This housing crowns a ball robot's column and carries its swivelling head. Datum: the pan axis at deck level; x right, y back, z up.

- Yoke: 59.4 mm wide, from z = 0.8 to −49.3, swings ±19.5°. Its lower pin, 6 mm across, ends at z = −53. Its upper bearing, in another piece, is at z = 9.
- Head: 0.4 kg, 92 mm ahead of the axis.
- 40 mm balls enter the yoke from behind, centres at z = −25.
- Column: 73 mm wide. Two bosses for 2.9 mm screws from the front, at x = ±31.5, z = −70, end at y = 20.3. Two stays, x = ±31 to ±35.7, y = 58 to 74.9, end at z = −2.2. Its ball guide, 49 mm wide, also rises to z = −2.2 and reaches forward to y = 11.
- The column's cover, 55 mm wide, rises to z = −56 and reaches forward to y = 11.6.
- On the deck: a gearbox with feet at x = ±32, y = 26, held by 2.9 mm screws from below. A plug of 7.4 by 5.8 mm passes at (32.5, 35).
- 10,000 a year.

The head pulls forward with 0.4 · 9.81 · 0.092 = 0.36 N m. Over the 60 mm between the two bearings that is about 6 N on the lower pin, well within an ABS moulding with 2.2 mm walls.

The yoke sets the width. At 19.5° its cheek reaches 34.7 mm at the front edge, so the housing is 78 mm wide outside. The front is open to the yoke, above a floor thickened to 3.2 mm with a 6.3 mm bearing hole.

The deck rests on the column's stays. The head's pull draws the rear wall against their backs and presses the front wall on the column's two bosses, so the two front screws mainly locate. Guides in front of the stays take a push the other way. Below the floor the front is cut back to y = 18, with a notch for the cover.

Pilots 5 mm across and 1.5 mm high place the gearbox. The mouth draws upward and the rear room downward. A window between them lets the balls and their guide through, and slides core the screw holes.

The part in CadQuery (millimetres):

```python
"""Top housing."""

import math
import cadquery as cq

DRAFT, SHUT_OFF = 0.6, 3  # on walls, and on the edges of openings, where a mould's halves shut on each other
SMALL_R = 1
SKIN = 2.2
RUN = 0.3
CLEAR = {2: 2.3, 2.2: 2.5, 2.5: 2.8, 2.9: 3.2, 3: 3.4, 4: 4.4}
TRACK_Y = 100
STAY_X = (31, 33.7, 35.7)
PLUG_WAY = (8, 6.4)
PAN_Y, DECK_Z, THROAT_DROP = 42, 490, 25
HOUSING_X, HOUSING_FRONT, HOUSING_BACK, HOUSING_H = 39, -9, 78, 82
CHIN_Y, LIP_Z, LIP_T, CHIN_R, NOTCH_X = 18, -53, 3.2, 10, 28
CHIN_BEVEL = (2, 30)  # width and angle of a bevel that runs out up each corner of the chin, so that its edge leans
HOUSING_SCREWS = [(x, 420) for x in (-31.5, 31.5)]
CAP_SCREWS = [(x, 26) for x in (-32, 32)]
PILOT_D = 5
PILOT_H = 1.5
PAN_LEAD = (32.5, 35)
PIN_D = 6
YOKE_H = 24.3


def tan(angle):
    return math.tan(math.radians(angle))


def polar(r, angle, centre=(0, 0)):
    return (centre[0] + r * math.cos(math.radians(angle)), centre[1] + r * math.sin(math.radians(angle)))


def prism(x0, x1, y0, y1, start, end, draft=DRAFT):
    """A rectangle carried from level start to level end; it narrows by the draft on its way."""
    return (
        cq.Workplane("XY", origin=((x0 + x1) / 2, (y0 + y1) / 2, start))
        .rect(x1 - x0, y1 - y0)
        .extrude(end - start, taper=draft)
    )


# The mouth, which is drawn upward, and the rear room, which is drawn downward
inner, step = HOUSING_X - SKIN, CHIN_Y + SKIN
mouth_x = inner - HOUSING_H * tan(DRAFT)
mouth = (
    prism(-mouth_x, mouth_x, HOUSING_FRONT - 1, step - 1, 1, LIP_Z + 2)
    .edges()
    .filter(lambda e: e.Center().z < 0 and e.Center().y > HOUSING_FRONT)
    .fillet(SMALL_R)
)
rear = (
    prism(-inner, inner, step - 0.13, HOUSING_BACK - SKIN, -HOUSING_H, -SKIN)
    .edges("not <Z")
    .fillet(SMALL_R)
)

# The chin, its notch and the window over that
chin = (
    cq.Workplane("YZ")
    .polyline([
        (HOUSING_FRONT - 9, LIP_Z),
        (CHIN_Y - 0.3, LIP_Z),
        (CHIN_Y, -HOUSING_H - 1),
        (HOUSING_FRONT - 9, -HOUSING_H - 1),
    ])
    .close()
    .extrude(HOUSING_X + 9, both=True)
    .faces(">Z").edges(">Y")
    .fillet(CHIN_R)
)
width, angle = CHIN_BEVEL
near, far = [polar(r, angle, (HOUSING_X - width, CHIN_Y)) for r in (-6, 12)]
bevel = (
    cq.Workplane("XY", origin=(0, 0, -HOUSING_H))
    .polyline([(near[0], 0), (far[0], 0), far, near])
    .close()
    .extrude(LIP_Z - CHIN_R + 0.5 + HOUSING_H, taper=SHUT_OFF)
)
notch = prism(-NOTCH_X - 0.1, NOTCH_X + 0.1, 10.5, step + 4, -HOUSING_H, LIP_Z + 2)
jamb = NOTCH_X + 0.1 - (HOUSING_H + LIP_Z + 2) * tan(DRAFT)
window = prism(-jamb, jamb, CHIN_Y - 2, step + 6, LIP_Z + 2, -SKIN, SHUT_OFF)

outline = (
    cq.Sketch()
    .rect(2 * HOUSING_X, HOUSING_BACK - HOUSING_FRONT)
    .vertices("<Y").fillet(1.2)
    .reset()
    .vertices(">Y").fillet(3)
    .reset()
)
part = (
    cq.Workplane("XY", origin=(0, (HOUSING_FRONT + HOUSING_BACK) / 2, -HOUSING_H))
    .placeSketch(outline)
    .extrude(HOUSING_H, taper=DRAFT)
    .cut(mouth)
    .cut(rear)
    .cut(chin)
    .cut(bevel)
    .cut(bevel.mirror("YZ"))
    .cut(notch)
    .cut(window)
)

# guides in front of the column's stays
face = TRACK_Y - PAN_Y - 0.1
guide = prism(STAY_X[0] + 1, HOUSING_X - 1.5, face - 1.8, face, -SKIN, -24)
part = part.union(guide).union(guide.mirror("YZ"))

# thicker under the head's weight
part = part.union(prism(2 - HOUSING_X, HOUSING_X - 2, HOUSING_FRONT + 1, 7, LIP_Z + 2, LIP_Z + LIP_T, 0))
pin_top = -THROAT_DROP - YOKE_H - 0.1
pin_boss = (
    cq.Workplane("XY", origin=(0, 0, LIP_Z + LIP_T))
    .circle((PIN_D + 5) / 2)
    .extrude(pin_top - LIP_Z - LIP_T)
)
part = (
    part.union(pin_boss)
    .copyWorkplane(cq.Workplane("XY", origin=(0, 0, pin_top)))
    .pushPoints([(0, 0)])
    .cskHole(PIN_D + RUN, PIN_D + RUN + 2 * 0.3, 90)
)

pilots = cq.Workplane("XY").pushPoints(CAP_SCREWS).circle(PILOT_D / 2).extrude(PILOT_H, taper=5)
part = (
    part.union(pilots)
    .copyWorkplane(cq.Workplane("XY", origin=(0, 0, PILOT_H)))
    .pushPoints(CAP_SCREWS)
    .hole(CLEAR[2.9], PILOT_H + SKIN)
)

plug_way = (
    cq.Workplane("XY", origin=(*PAN_LEAD, 0))
    .rect(PLUG_WAY[1], PLUG_WAY[0])
    .extrude(-SKIN - SMALL_R)
    .edges("|Z")
    .fillet(0.5)
)
housing_screw_holes = (
    cq.Workplane("XZ", origin=(0, CHIN_Y - 1, 0))
    .pushPoints([(x, z - DECK_Z) for x, z in HOUSING_SCREWS])
    .circle(CLEAR[2.9] / 2)
    .extrude(-(SKIN + 1.6))
)
result = part.cut(plug_way).cut(housing_screw_holes)
```
